The last gear of a pool cleaner's drive turns the 6 mm steel wheel shaft, which is knurled to 6.35 mm from y = 62.2 to 69.7. A 14-tooth pinion of module 1, shifted by +0.35, drives it from an axis 44 mm away between y = 60.2 and 68, with up to 54 N at the teeth when a wheel jams; the ratio to the shaft is to be 74 to 14. On the same shaft a free-running turbine ends at y = 60.7 in a small bearing, whose inner ring (7.2 mm across) needs a stop while its outer parts, from 8.8 mm, must stay free, and the housing allows 40.5 mm of radius up to y = 69, then a 15.4 mm hole. Parts run flooded in pool water, 40,000 a year.

At 54 N and 37 mm pitch radius, this gear passes up to 2.0 N m, before friction is taken off, into a shaft only 6 mm thick. A press fit of plastic on steel would creep, so the gear is moulded round the knurl. Spread over its 7.5 mm length, the torque gives about 4 MPa of shear.

Acetal suits wet teeth. The 74 teeth are shifted inward by 0.35 to match the pinion, with 0.3 mm of backlash for swelling. The tips reach 37.7 mm, almost 3 mm inside the housing.

The toothed part is 5 mm wide, from y = 62.2 to 67.2, within the pinion's length. Hollows of 1.3 mm on each side leave a 2.4 mm web, so rim, web and hub cool more evenly.

The hub carries on to y = 70.5 to cover the whole knurl, and at under 13.6 mm it passes the housing's hole. On the other side a nose tapers to 7.8 mm and stops 0.1 mm from the small bearing, where it can touch the inner ring only.

CAD program (FreeCAD, mm):

```python
"""Final gear. Moulded on the drive shaft's knurl; its nose is the shoulder for the turbine's small bearing.

z runs along the shaft the same way as y, and z = 0 lies at y = 62.2.
"""

import math
import FreeCAD as App
import Part
from FreeCAD import Vector

WALL = 2.4
PINION_RACE_D = 7.2
SHAFT_D, KNURL_D, KNURL_L = 6, 6.35, 7.5
MODULE, BACKLASH, DEDENDUM = 1, 0.3, 1.4  # room for the mouldings' scatter and for their swelling in water
FINAL_TEETH = 74
TOOTH_SHIFT = 0.35  # outward on the pinion, inward on this gear
TURBINE_Y = 43
TURBINE_L = 17.7
GEAR_W = 5
FINAL_Y = 62.2
GEAR_HUB_R = 6.8
FRAME_LEFT = 74
BAY_WALL_Y = 36.5


def polar(radius, angle):
    return Vector(radius * math.cos(math.radians(angle)), radius * math.sin(math.radians(angle)), 0)


BAY_Y = (BAY_WALL_Y + WALL + 0.1, FRAME_LEFT - WALL - 0.1)


def spur(teeth, shift, phase=0):
    """Involute teeth of 20 degrees, with a tooth, or at phase 0.5 a gap, on +x."""
    pitch, pressure = MODULE * teeth / 2, math.radians(20)
    base, tip, root = pitch * math.cos(pressure), pitch + (1 + shift) * MODULE, pitch - (DEDENDUM - shift) * MODULE
    thick = (math.pi * MODULE - BACKLASH) / 2 + 2 * shift * MODULE * math.tan(pressure)

    def half(r):
        roll = math.acos(min(base / r, 1))
        return math.degrees(thick / (2 * pitch) + math.tan(pressure) - pressure - math.tan(roll) + roll)

    radii, flanks = (root, (root + tip) / 2, tip), []
    for k in range(teeth):
        middle = 360 * (k + phase) / teeth
        flanks.append([polar(r, middle - half(r)) for r in radii])
        flanks.append([polar(r, middle + half(r)) for r in reversed(radii)])

    edges = []
    for flank, following in zip(flanks, flanks[1:] + flanks[:1]):
        edges.append(Part.Arc(*flank).toShape())
        edges.append(Part.LineSegment(flank[-1], following[0]).toShape())
    return Part.Face(Part.Wire(edges))


def gear_web(teeth, hub):
    """The two hollows that leave a rim, a hub and a web between them."""
    rim, depth = MODULE * teeth / 2 - 4.7, 1.3
    hollows = []
    for z, way in ((0, 1), (GEAR_W, -1)):
        at, axis = Vector(0, 0, z), Vector(0, 0, way)
        outer = Part.makeCone(rim, rim - 0.1, depth, at, axis)
        hollows.append(outer.cut(Part.makeCone(hub, hub + 0.1, depth, at, axis)))
    return hollows


FINAL_HUB = (TURBINE_Y + TURBINE_L + 0.1 - FINAL_Y, BAY_Y[1] - 1 - FINAL_Y)

nose, end = FINAL_HUB
gear = spur(FINAL_TEETH, -TOOTH_SHIFT, 0.5).extrude(Vector(0, 0, GEAR_W))
for hollow in gear_web(FINAL_TEETH, GEAR_HUB_R):
    gear = gear.cut(hollow)

gear = gear.fuse(Part.makeCone(PINION_RACE_D / 2 + 0.3, 5.4, -nose, Vector(0, 0, nose)))
gear = gear.fuse(Part.makeCone(GEAR_HUB_R - 0.2, GEAR_HUB_R - 0.3, end - GEAR_W, Vector(0, 0, GEAR_W)))
gear = gear.removeSplitter()

gear = gear.cut(Part.makeCylinder(SHAFT_D / 2, end - nose + 2, Vector(0, 0, nose - 1)))
gear = gear.cut(Part.makeCylinder(KNURL_D / 2, KNURL_L))  # knurled, to hold the gear

result = gear.removeSplitter()
Part.show(result)
```
